Two keys go out with each cabinet lock, so we need 400,000 a year. Depths are from the lock's front face, where the key must stop.

The entry slot is 2.5 x 11.2 mm. Behind it the keyway narrows to 2.3 x 8.6 mm at its blind end, 17.0 mm deep. From about 6 mm inward, a step fills the lower left corner, seen from the front, 0.7 mm wide and 1.2 mm high.

Five sprung wafers, each 0.8 mm thick, lie at 6.8, 8.7, 10.6, 12.5 and 14.4 mm. When the key is home, its upper edge must stand below full blade height by 0, 0.7, 0, 0.7 and 1.4 mm in that order. On the way in, the key has to lift each wafer by at least 1.1 mm without jamming, and it must come out again as easily.

The user turns it by hand with up to 2 Nm. It lives on a key ring, in pockets and damp rooms.

Twisting sets the blade. At 2.2 x 8.5 mm, 2 Nm gives 2,000 / (0.28 × 8.5 × 2.2²) = 174 MPa, and about 190 MPa beside the corner rebate, more at a cut. Hard nickel silver yields in shear near 290 MPa and needs no plating, so I blank the key from that and mill the rebate and cuts.

Each cut has a 1 mm land for its 0.8 mm wafer (0.9 mm at the last, where the tip's slope begins) and 45-degree flanks, so the wafers ride up and down in both directions. The tip is a rounded point with 45-degree slopes that lift the wafers. It ends 16.8 mm from the shoulders, 0.15 mm short of the keyway's end, so the shoulders stop the key.

The rebate is 1.4 mm high and 0.7 mm deep, to match the step. The shoulders are 14 mm wide and land beyond both ends of the slot. The bow is 20 x 25 mm with a 5 mm hole for the ring.

The model, in CadQuery:

```python
"""Key."""

import cadquery as cq

CAP_Z = 6.5  # the lock's front face; z counts from the door's face, 6.5 mm behind it
CODE, CODE_STEP = (1, 2, 1, 2, 3), 0.7  # from the front; 1 is the uncut blade
WAFER_T = 0.8
WAFER_PITCH = 1.9
WAFER_FIRST = -0.3
WAFER_Z = [WAFER_FIRST - i * WAFER_PITCH for i in range(len(CODE))]
KEY_T, BLADE_H, NECK_W, NECK_L, BOW_HOLE = 2.2, 8.5, 14, 4, 5
BOW_L, BOW_W, BOW_CORNER = 20, 25, 3.5
BOW_X = -NECK_L - BOW_L / 2
BOW_HOLE_X = BOW_X - BOW_L / 2 + BOW_HOLE / 2 + 1.5 * KEY_T
CUT_LAND, CUT_FLANK = 1, 1.8
TIP_Y = 0.4
TIP_R = 1
TIP_X = CAP_Z - WAFER_Z[-1] + WAFER_T / 2 + BLADE_H / 2 - (CODE[-1] - 1) * CODE_STEP - TIP_Y  # its slope runs up to the last cut
WARD_H, WARD_DEPTH, WARD_X, WARD_R = 1.4, 0.7, 5, 0.75  # rebate along the blade's back, with its round run-out


def key_blank():
    """The shoulders, which stop on the lock's front face, stand at x = 0; the tip lies toward +x, the edge that is cut toward +y."""
    h = BLADE_H / 2
    bow = cq.Workplane("XY").box(BOW_L, BOW_W, KEY_T).edges("|Z").fillet(BOW_CORNER).translate((BOW_X, 0, 0))
    blank = (
        cq.Workplane("XY")
        .polyline([(BOW_X, -NECK_W / 2), (0, -NECK_W / 2), (0, -h), (TIP_X - h - TIP_Y, -h), (TIP_X, TIP_Y),
                   (TIP_X - h + TIP_Y, h), (0, h), (0, NECK_W / 2), (BOW_X, NECK_W / 2)])
        .close()
        .extrude(KEY_T / 2, both=True)
        .union(bow)
    )
    blank = blank.edges("|Z").filter(
        lambda e: abs(e.Center().x + NECK_L) < 0.01 and abs(e.Center().y) < NECK_W / 2 + 0.1
    ).fillet(1.5)
    blank = blank.edges("|Z").filter(lambda e: abs(e.Center().x) < 0.01).fillet(0.5)
    return blank.edges("|Z").filter(lambda e: e.Center().x > 1).fillet(TIP_R)


def key_cuts():
    """The code: a land under each wafer, with flanks at 45 degrees."""
    cuts = cq.Workplane("XY")
    for z, step in zip(WAFER_Z, CODE):
        x, y = CAP_Z - z, BLADE_H / 2 - (step - 1) * CODE_STEP
        cuts = (
            cuts.polyline([(x - CUT_LAND / 2, y), (x + CUT_LAND / 2, y),
                           (x + CUT_LAND / 2 + CUT_FLANK, y + CUT_FLANK),
                           (x - CUT_LAND / 2 - CUT_FLANK, y + CUT_FLANK)])
            .close()
            .extrude(KEY_T, both=True)
        )
    return cuts


bow_hole = cq.Workplane("XY").center(BOW_HOLE_X, 0).circle(BOW_HOLE / 2).extrude(KEY_T, both=True)

# rebate for the keyway's ward
ward = (
    cq.Workplane("XY", origin=(0, 0, -KEY_T / 2))
    .center((WARD_X + TIP_X) / 2, WARD_H - BLADE_H / 2 - WARD_R)
    .slot2D(TIP_X - WARD_X + 2 * WARD_R, 2 * WARD_R)
    .extrude(WARD_DEPTH)
)

result = key_blank().cut(key_cuts()).cut(bow_hole).cut(ward)
```
